In a four-stage servo gearbox this compound gear drives the output. Datum: the top of the gear below it, on which it rests and turns.
- Axis: fixed steel pin, 1.5 mm.
- Drives a 28-tooth gear in PBT-GF30: module 0.6, shift -0.3, 11.4 mm away, from -0.3 to 3.7. Ratio 2.8.
- Driven by an 8-tooth acetal pinion: module 0.5, shift +0.4, 9.0 mm away on the other side, from 3.8 to 6.8. Ratio 3.5.
- Above: the pin's upper support, a 4 mm boss that ends at 5.85. The lower it reaches, the better it holds the pin. The case roof is at 7.9, but the seat of the output's upper bearing hangs down from it to 7.05 and comes within 5.2 mm of this axis.
- The output's hub passes 7.9 mm from this axis above 3.7.
- Torque 0.13 N m at stall, either way; 175 rpm.
- Greased; -15 to 70 °C, humid air. 200,000 pieces a year.

The two centre distances and ratios fix the tooth numbers: 10 at module 0.6 below, 28 at module 0.5 above.

The small teeth carry 0.13 / 0.003 = 43 N, so this gear needs glass fibre. PA6-GF30 also differs from both of its mates, acetal and PBT. A profile shift of +0.3 thickens the roots of the ten teeth. In the wheel I estimate 43 MPa at the tooth roots, to be tested.

The wheel is 14.5 mm across and 2.7 thick. Its top is cored out to 10.2 mm, 1.2 deep, so the pin's upper boss reaches down inside the rim. A low hub, 3.2 mm across, meets the boss with 0.15 mm of end play. The rim outside the recess stays 1.1 mm thick under the teeth.

The bore is 1.53 mm, 0.03 over the pin, with a small cone to find it. Injection moulding forms both sets of teeth and the bore in the same half of the mould, which keeps them concentric. Three gates on the recess floor fill the wheel evenly.

The model, in CadQuery:

```python
"""Third gear."""

import math
import cadquery as cq

RUN_PLAY = 0.03
STAGES = [(0.3, 9, 51, 0.4), (0.3, 10, 50, 0.3), (0.5, 8, 28, 0.4), (0.6, 10, 28, 0.3)]
PRESSURE_ANGLE, ROOT_ROUND = 20, 0.45  # the height of the round root is in modules
STUB = (0, 0.1, 0.1, 0.1)  # moulded teeth are so many modules shorter at tip and root
BALANCE = (0, 0.05, 0, 0.1)  # modules of thickness that the pinion's teeth give to the wheel's, for equal strength
BACKLASH = 0.05  # off the wheels; with the fits it leaves the horn 1.2 degrees of play
FACES = (1, 2, 2.7, 4)  # face widths of the four wheels
GEAR3_Z = 26.9
WHEEL3_Z = 30.95
GEAR3_HUB_TOP = 32.6
PIN_D = 1.5
PIN_LEAD_IN = 0.2
SHORT_BOSS_D = 3.2
GEAR_BORE = PIN_D + RUN_PLAY
GEAR3_RECESS, GEAR3_RECESS_DEPTH = 10.2, 1.2


def polar(radius, degrees):
    return radius * math.cos(math.radians(degrees)), radius * math.sin(math.radians(degrees))


def gear_outline(module, teeth, shift, tooth_at, stub, thinning):
    """Involute teeth with round roots, one of them pointing at tooth_at degrees."""
    alpha, pitch = math.radians(PRESSURE_ANGLE), module * teeth / 2
    base, tip, root = pitch * math.cos(alpha), pitch + module * (1 + shift - stub), pitch - module * (1.25 - shift - stub)
    thickness = module * (math.pi / 2 + 2 * shift * math.tan(alpha)) - thinning

    def half(radius):
        roll = math.acos(min(base / radius, 1))
        return math.degrees(thickness / 2 / pitch + math.tan(alpha) - alpha - math.tan(roll) + roll)

    start, step = max(base, root + ROOT_ROUND * module), 360 / teeth
    middle = 0.6 * start + 0.4 * tip
    outline = cq.Workplane("XY").moveTo(*polar(start, tooth_at - half(start)))
    for k in range(teeth):
        at = tooth_at + k * step
        outline = (
            outline
            .threePointArc(polar(middle, at - half(middle)), polar(tip, at - half(tip)))
            .lineTo(*polar(tip, at + half(tip)))
            .threePointArc(polar(middle, at + half(middle)), polar(start, at + half(start)))
            .threePointArc(polar(root, at + step / 2), polar(start, at + step - half(start)))
        )
    return outline.close()


def pinion_outline(stage, toward):
    """That stage's pinion, with a tooth toward its wheel."""
    module, teeth, _, shift = STAGES[stage]
    return gear_outline(module, teeth, shift, toward, STUB[stage], module * BALANCE[stage])


def wheel_outline(stage, toward):
    """That stage's wheel, with a gap toward its pinion."""
    module, _, teeth, shift = STAGES[stage]
    return gear_outline(module, teeth, -shift, toward + 180 / teeth, STUB[stage], BACKLASH - module * BALANCE[stage])


wheel = WHEEL3_Z - GEAR3_Z
gear = (
    pinion_outline(3, 90).extrude(wheel)
    .union(wheel_outline(2, -90).extrude(FACES[2]).translate((0, 0, wheel)))
)
# The wheel is cored out inside its rim. The long boss of the top case reaches into it, down to a low thrust hub.
recess = (
    cq.Workplane("XY", origin=(0, 0, wheel + FACES[2]))
    .circle(GEAR3_RECESS / 2)
    .extrude(-GEAR3_RECESS_DEPTH)
)
hub = (
    cq.Workplane("XY", origin=(0, 0, wheel))
    .circle(SHORT_BOSS_D / 2)
    .extrude(GEAR3_HUB_TOP - WHEEL3_Z)
)
bore = cq.Workplane("XY").circle(GEAR_BORE / 2).extrude(wheel + FACES[2])
lead_in = cq.Solid.makeCone(GEAR_BORE / 2 + PIN_LEAD_IN, GEAR_BORE / 2, PIN_LEAD_IN)

result = gear.cut(recess).union(hub).cut(bore).cut(cq.Workplane(obj=lead_in))
```
